A thin steel strip seals the slot of a linear axis. It rises inside the moving carriage, and at each end of the carriage something must press it back down. Heights are from the strip's top face; "outward" is from the axis of a fixed 4 mm crosswise pin.

- The strip is 33 wide, in a recess 33.4 wide whose edges stand 0.1 above it.
- It starts to rise 2.4 outward of the pin, on a 65 mm radius toward the inside.
- The pin's underside is at 8.1.
- The carriage's tunnel is 34 wide, with its ceiling at 12.1.
- An end plate, fitted last, has its inner face 5 outward. It is 6 thick and its underside is at 2.6.
- The piece goes in from the carriage's end, without tools, and must travel with the carriage both ways.
- Sliding speed 0.2 m/s, dry, among chips.
- 1,200 a year.

It slides dry on steel, so it is moulded in acetal. It is 32.8 mm wide and stays within the strip's recess.

The sole is flat for 10 mm, from the end plate's outer face to 1 mm outward of the pin. From there it slopes up to 0.8 mm at the tail, where the strip has risen about 0.4, so the tail does not press on the bend.

Two webs, 2 mm wide, stand 0.2 mm under the pin, which holds the piece down. Their tops slope at the tail, so it pushes in under the pin by hand.

A crosswise rib, about 2.8 mm thick and 11.3 high, then stands between pin and end plate with roughly 0.3 mm of play. It carries the piece along in both directions, and no fastener is needed. The nose is only 1.5 mm high and passes below the end plate.

The part in OpenSCAD (millimetres):

```openscad
// Strip slider. The sole is at z = 0, the pin at y = 0, the nose toward -y.
// It is pushed in under the pin, and its rib is caught between pin and end plate.

$fn = 96;
eps = 0.1;

draft = 1;
size = 80;
plate = 6;
strip_thick = 0.2;
strip_recess = 0.3;
strip_low = size - strip_recess;
strip_tunnel = 92;

w = 32.8;
skid = 2.5;
rib = 2.8;
rise = 0.8;
top = 11.3;
web = 2;
web_x = 12;
nose_h = 1.5;
play = 0.2;  // behind the end plate
lift = 0.2;  // under the pin
lead = 2;

pin_d = 4;
slider_low = strip_low + strip_thick;
pin_z = strip_tunnel - pin_d / 2;  // a new strip passes straight through under the pins

seat = pin_d / 2;
nose = -seat - rib - play - plate;
tail = seat + rib;
under_pin = pin_z - seat - lift - slider_low;

// Extrudes a profile drawn in y and z, centred on x = 0
module across(width) {
    rotate([90, 0, 90])
        linear_extrude(width, center = true)
            children();
}

module body() {
    across(w + 2 * eps)
        polygon([
            [nose, 0], [-1, 0], [tail, rise], [tail, skid],
            [0.1 - seat, skid], [-seat - 0.1, top], [-tail + 0.2, top],
            [-tail, nose_h], [nose, nose_h]
        ]);
}

// Drafted web, with a root that sinks into the skid
module bearing_web() {
    long = 2 * seat + 1.5 * rib;
    high = under_pin - skid;
    inset = 2 * high * tan(draft);
    hull() {
        linear_extrude(high, scale = [1 - inset / web, 1 - inset / long])
            square([web, long], center = true);
        translate([0, 0, -eps])
            linear_extrude(eps)
                square([web - 2 * eps, long - 2 * eps], center = true);
    }
}

module lead_in() {
    run = tail - seat / 2;
    over = 0.1;  // share of the slope added at each end
    across(w + 4 * eps)
        polygon([
            [seat / 2 - over * run, under_pin + over * lead],
            [tail + over * run, under_pin - (1 + over) * lead],
            [tail + over * run, under_pin + over * lead]
        ]);
}

// Drafted sides
module sides() {
    low = w / 2 + eps * tan(draft);
    high = w / 2 - (top + eps) * tan(draft);
    translate([0, (nose + tail) / 2, 0])
        rotate([90, 0, 0])
            linear_extrude(2 * (tail - nose), center = true)
                polygon([[-low, -eps], [low, -eps], [high, top + eps], [-high, top + eps]]);
}

intersection() {
    difference() {
        union() {
            body();
            // webs that bear on the pin
            for (x = [-web_x, web_x])
                translate([x, rib / 4, skid])
                    bearing_web();
        }
        lead_in();
    }
    sides();
}
```
